A mopping robot's water tank has open grooves moulded into its underside. Close them, and bring the water down to the cloth.

Take the tank's flat PC underside as z 0, and the middle of the outlet line as x 0, y 0. The grooves are 2 mm wide and 0.8 mm deep:
- y 0: x 30 to 90 on each side
- y 3.5: x −60 to 60
- y 7: x 0 to 75, fed by the pump at x 75
- y 14: x 55 to 75, from the tank to the pump
- short links between the first three rows: at x ±60 from y 0 to 3.5, and at x 0 from y 3.5 to 7

Water must leave at x ±30 and ±90, y 0. A removable plate carries the cloth. It leaves 1.4 mm below the tank for your part, and has four holes, 4.4 mm across, under the outlets. The cloth's backing starts 3 mm below the tank. The plate takes its position from your part.

A small pump supplies clean water at low pressure, and the joint must stay tight for the product's life. 100,000 sets a year.

A permanent seal along more than 300 mm of groove is best made by welding, and the tank is PC, so the strip is moulded in PC too. Its whole upper side is one flat face, welded by ultrasound in a single stroke. Flat on flat, such a weld melts in patches and isn't reliably tight, so energy directors stand on the face: a ridge 0.4 mm high, with a 60° tip, along both sides and round the ends of every groove, 0.75 mm from the groove's edge; rows 3.5 mm apart share one. They are drawn as moulded, and melt away in the weld.

The outline is a rectangle with its two rear corners cut off at a slant, 186 mm wide and 18.9 mm deep. It is widest along the outlets and narrows toward the rear, where only the pump's grooves remain. It leaves 1.4 mm of land in front of the first groove. At 1.3 mm thick it stays 0.1 mm clear of the plate.

Four conical nozzles, 4 mm across at the root, stand 1.6 mm below the strip and end 0.1 mm above the cloth's backing. The water can't run off along the plate. Their cones also find the plate's holes and locate it, which saves separate pegs. Each has a straight 1 mm bore; hard water may clog it in time. The grooves share the flow among the four: the way from the pump is equally long to each, and its last 30 mm alone resist about four times as much as the bore.

CAD program (build123d, mm):

```python
"""Nozzle strip. Welded under the tank, it closes the water's ways; its four nozzles reach through the mop plate to the cloth.
The tank's underside is at z 7 here, and the outlet line at y 127.5. The ridges above z 7 melt away in the weld."""

import math
from build123d import *

DRAFT = 0.55
BOX_Z = 7
PUMP_AT = (75, 138)
PUMP_PORTS = 7
NOZZLE_Y = 127.5
NOZZLE_PITCH = 60
NOZZLE_T = 1.3
CHANNEL_W = 2
CHANNEL_PITCH = 3.5
DRAIN_X = 55
RIDGE_FOOT = (0.5, 1)  # where the energy directors begin and end, from the groove's edge
RIDGE_H = 0.4
CLOTH_T = 2
O = (0, 0)


def outline(points, r=0):
    with BuildSketch() as sketch:
        Polygon(*points, align=None)
        if r:
            fillet(sketch.vertices(), r)
    return sketch.sketch


def disc(d, *places):
    with BuildSketch() as sketch:
        with Locations(*(places or [O])):
            Circle(d / 2)
    return sketch.sketch


def prism(shape, z0, z1, draft=DRAFT, on=Plane.XY):
    """The sketch carried from z0 to z1, narrowing by the draft as it goes."""
    solids = []
    for face in shape.faces():
        solid = Solid.extrude(Pos(Z=z0) * face, (0, 0, z1 - z0))
        if draft:
            walls = [wall for wall in solid.faces() if abs(wall.normal_at().Z) < 0.5]
            solid = solid.draft(walls, Plane((0, 0, z0), z_dir=(0, 0, z1 - z0)), draft)
        solids.append(on.location * solid)
    return solids[0] if len(solids) == 1 else Part(solids)


def spun(profile, at=O):
    """The profile (radius, z) turned about an upright axis; a third number blends that corner."""
    section = Face(Wire.make_polygon([(r, 0, z) for r, z, *_ in profile]))
    for r, z, *blend in profile:
        if blend:
            section = section.fillet_2d(blend[0], section.vertices().sort_by_distance((r, 0, z))[:1])
    return Pos(*at) * Solid.revolve(section, 360, Axis.Z)


def pad(shape, z0, z1, draft=DRAFT, on=Plane.XY):
    add(prism(shape, z0, z1, draft, on))


def cut(*tools):
    add(list(tools), mode=Mode.SUBTRACT)


def bore(d, places, mouth, end, lead=0.3, on=Plane.XY, draft=0):
    """Holes with a lead-in at the mouth, from which they narrow by the draft."""
    inside = mouth + math.copysign(lead, end - mouth)
    rim = [(d / 2 + lead, mouth), (d / 2, inside)] if lead else [(d / 2, mouth)]
    cut(*[on.location * spun([(0, mouth), *rim, (d / 2 - abs(end - inside) * math.tan(math.radians(draft)), end), (0, end)], at) for at in places])


NOZZLES = [(NOZZLE_PITCH * (k - 1.5), NOZZLE_Y) for k in range(4)]


def pump_ports():
    """Outlet and inlet."""
    return [(PUMP_AT[0], PUMP_AT[1] + side * PUMP_PORTS / 2) for side in (-1, 1)]


def nozzle_plan(grow=0):
    x, y0, y1 = NOZZLES[-1][0] + 3 + grow, NOZZLE_Y - 2.4 - grow, pump_ports()[1][1] + 2.5 + grow
    half = [(x, y0), (x, y0 + 5.5 + 1.5 * grow), (PUMP_AT[0] + 2 + grow / 2, y1)]
    return outline(half + [(-x, y) for x, y in reversed(half)], 2)


def groove_plan(grow):
    """The tank's grooves with square ends, so much larger all round."""
    half, near, far = CHANNEL_W / 2 + grow, NOZZLE_PITCH / 2, 1.5 * NOZZLE_PITCH
    first, second, third = [NOZZLE_Y + k * CHANNEL_PITCH for k in range(3)]
    inlet = pump_ports()[1][1]
    runs = [(-far, -near, first, first), (near, far, first, first), (-NOZZLE_PITCH, NOZZLE_PITCH, second, second), (0, PUMP_AT[0], third, third), (DRAIN_X, PUMP_AT[0], inlet, inlet)]
    links = [(-NOZZLE_PITCH, -NOZZLE_PITCH, first, second), (NOZZLE_PITCH, NOZZLE_PITCH, first, second), (0, 0, second, third)]
    with BuildSketch() as sketch:
        for x0, x1, y0, y1 in runs + links:
            Polygon((x0 - half, y0 - half), (x1 + half, y0 - half), (x1 + half, y1 + half), (x0 - half, y1 + half), align=None)
    return sketch.sketch


with BuildPart() as strip:
    pad(nozzle_plan(), BOX_Z, BOX_Z - NOZZLE_T, 0)
    pad(disc(4, *NOZZLES), BOX_Z - NOZZLE_T, 2 * CLOTH_T + 0.1, 15)
    bore(1, NOZZLES, BOX_Z, 2 * CLOTH_T + 0.1, 0)
    pad(groove_plan(RIDGE_FOOT[1]) - groove_plan(RIDGE_FOOT[0]), BOX_Z, BOX_Z + RIDGE_H, 30)  # energy directors

result = strip.part
```
